A robot's hollow cast upper arm has an opening through which a fitter reaches a cable clip and an earth screw. This part closes it against dust and splashes and is seen from outside. From the opening's centre, the hole is 46 mm wide and 130 mm long with 14 mm corners, in a machined pad 68 × 172 mm. Four M4 threads lie 24 mm to each side and 74 mm up and down. It carries no load beyond a knock or a leaning hand, and 300 are made a year.

Nothing here asks for more than a flat lid. I take 2 mm DC01 sheet, laser-cut, tumbled to take off the sharp edge and powder coated. Across the short way it spans only 46 mm, so it needs no rib or fold against a hand.

At 66 × 170 mm with 12 mm corners it stays just inside the pad, so no edge overhangs to catch a sleeve. It overlaps the opening by 10 mm at the sides and 20 mm at the ends. The four 4.5 mm holes lie beyond the ends of the opening, where the metal under them is solid. The flat overlap takes a bead of soft sealant, which a fitter can cut and renew.

The model, in CadQuery:

```python
"""Arm hatch."""

import cadquery as cq

CLEAR = {3: 3.4, 4: 4.5, 5: 5.5, 6: 6.6, 8: 9, 10: 11, 12: 13.5}  # ISO 273 medium
SHEET = 2
HATCH = (66, 170, 12)
HATCH_TAPS = [(x, y) for x in (-24, 24) for y in (-74, 74)]

hatch = (
    cq.Workplane("XY")
    .rect(HATCH[0], HATCH[1])
    .extrude(SHEET)
    .edges("|Z")
    .fillet(HATCH[2])
    .faces(">Z")
    .workplane(origin=(0, 0, SHEET))
    .pushPoints(HATCH_TAPS)
    .hole(CLEAR[4])
)

result = hatch
```
